This is the moving rod of an electric cylinder, between the ball nut's carrier and a swivel bearing at the outer end.

- Carrier: internal thread M42 × 1.5, 18 mm long, then a 45 mm pilot 4 mm deep. From the shoulder between them to the swivel's face is 895.1 mm.
- Swivel: a ring with a 40 mm bore rests on the rod's end. A stud clamps it, with M38 × 1.5 thread, a 40 mm pilot 5 mm long and 46 mm in all inside the rod.
- The ball screw, 32 mm thick, runs inside with a 34.6 mm bush on its tip.
- Outside, the rod runs in a 45 mm plain bush and a rubber wiper. The bush is 20 mm long and at full stroke starts 23 mm from the carrier's end face; a crash brings it 11.5 mm closer.
- The stud is tightened while the rod is held from turning.
- Thrust 14.6 kN, push or pull; the leg is then up to 2,069 mm between joints. Dusty air.
- 72 a year.

The screw's bush sets a 35 mm bore and the plain bush a 45 mm outside, so the rod is a drawn steel tube with a 5 mm wall. C45 is ground and hard-chromed, because dust on a wiper would score softer steel.

The weakest place is the relief behind the M42 thread. It is 39.8 mm outside, which leaves 282 mm² and 52 MPa at 14.6 kN. In buckling, a tube of this section over the full 2,069 mm would hold about 62 kN.

Overall length is 913 mm, with 22 mm of it in the carrier: 18 mm of thread and 4 mm of pilot. The outer end has the M38 thread and a 40 mm seat, 6 mm deep, so the stud centres the swivel on the rod.

Two flats, 41 mm across, take a spanner. They lie 5 to 21 mm beyond the carrier and stop 2 mm short of the bush at full stroke. In a crash they enter the bush, but they never reach the wiper.

The model, in FreeCAD:

```python
"""Rod. z runs toward the swivel from the rod's end inside the carrier; the carrier's shoulder is at z = 18."""

from math import cos, hypot, radians

import FreeCAD as App
import Part
from FreeCAD import Vector

HEIGHT = 1765  # floor to the plate's top face, at mid stroke
PLATE_T = 25  # top plate and corner plates
LEAN = 24.2  # legs from plumb
SEAT_REACH = 107.5  # along a leg, from a plate's face to the middle of the cross
STROKE_IN = 396
SPAN = (HEIGHT - 2 * PLATE_T) / cos(radians(LEAN))
LEG = SPAN - 2 * SEAT_REACH  # cross to cross
EDGE = 0.5  # lead-in chamfer
YOKE_H = 70
YOKE_PILOT_L = 9.85
SWIVEL_BORE = 40
SWIVEL_W = 10
STUD_THREAD = 38
CASE_H = 54
COVER_T = 11
BLOCK_H = 37
BLOCK_STEP = 5
FINE = 1.5
NUT_FLANGE_T = 12
GUIDE_L = 79
GUIDE_PILOT_L = 4
ROD_D, ROD_BORE, ROD_THREAD, ROD_THREAD_L, ROD_PILOT_L, ROD_TAP = 45, 35, 42, 18, 6, 50
ROD_PLAY, ROD_CORE_L = 0.06, 54
ROD_FLATS, ROD_FLATS_AT, ROD_FLATS_L = 41, 35, 16  # spanner flats, which never reach the wiper
LOW_BUMPER = (58, 36, 42)
BUMPER_SUNK = 2
Z_CASE = YOKE_H + COVER_T
Z_BLOCK = Z_CASE + CASE_H
Z_TUBE = Z_BLOCK + BLOCK_H
Z_BUMPER = Z_TUBE + BLOCK_STEP - BUMPER_SUNK
Z_NUT = Z_BUMPER + LOW_BUMPER[2] + STROKE_IN + NUT_FLANGE_T
Z_ROD = Z_NUT + GUIDE_L - GUIDE_PILOT_L - ROD_THREAD_L
ROD_L = round(LEG - YOKE_H + YOKE_PILOT_L - SWIVEL_W - Z_ROD, 2)  # the swivel bearing stands a little proud of its yoke, so that the cover clamps it
RELIEF_DEEP, RELIEF_W = 2.2, 3  # behind the fine threads: off the diameter, and along it
STUD_CORE = STUD_THREAD - FINE
ROD_NECK = ROD_THREAD - RELIEF_DEEP
ROD_TURNED = ([(ROD_THREAD, 0, 1), (ROD_THREAD, ROD_THREAD_L - RELIEF_W), (ROD_NECK, ROD_THREAD_L - RELIEF_W), (ROD_NECK, ROD_THREAD_L), (ROD_D - ROD_PLAY, ROD_THREAD_L, 0.3), (ROD_D - ROD_PLAY, ROD_L, EDGE)],
              [(ROD_BORE, 0, 1), (ROD_BORE, ROD_L - ROD_CORE_L), (STUD_CORE, ROD_L - ROD_CORE_L), (STUD_CORE, ROD_L - ROD_TAP), (STUD_THREAD, ROD_L - ROD_TAP), (STUD_THREAD, ROD_L - ROD_PILOT_L),
               (SWIVEL_BORE, ROD_L - ROD_PILOT_L), (SWIVEL_BORE, ROD_L, 0.3)])


def contour(outside, inside):
    """The corners (radius, height) of a turned section, with its chamfers."""
    ring = [(p[0] / 2, p[1], p[2] if len(p) > 2 else 0) for p in [*outside, *inside[::-1]]]
    points = []
    for before, (r, z, bevel), after in zip([ring[-1], *ring], ring, [*ring[1:], ring[0]]):
        for a, b, _ in (before, after) if bevel else (before,):
            part = bevel / hypot(a - r, b - z)
            points.append((r + (a - r) * part, z + (b - z) * part))
    return points


def half_section(outside, inside):
    points = [Vector(r, 0, z) for r, z in contour(outside, inside)]
    return Part.Face(Part.makePolygon([*points, points[0]]))


rod = half_section(*ROD_TURNED).revolve(Vector(0, 0, 0), Vector(0, 0, 1), 360)
flat = Part.makeBox(ROD_D, ROD_D, ROD_FLATS_L, Vector(ROD_FLATS / 2, -ROD_D / 2, ROD_FLATS_AT - ROD_FLATS_L / 2))
for angle in (0, 180):
    rod = rod.cut(flat.rotated(Vector(0, 0, 0), Vector(0, 0, 1), angle))

result = rod
Part.show(result)
```
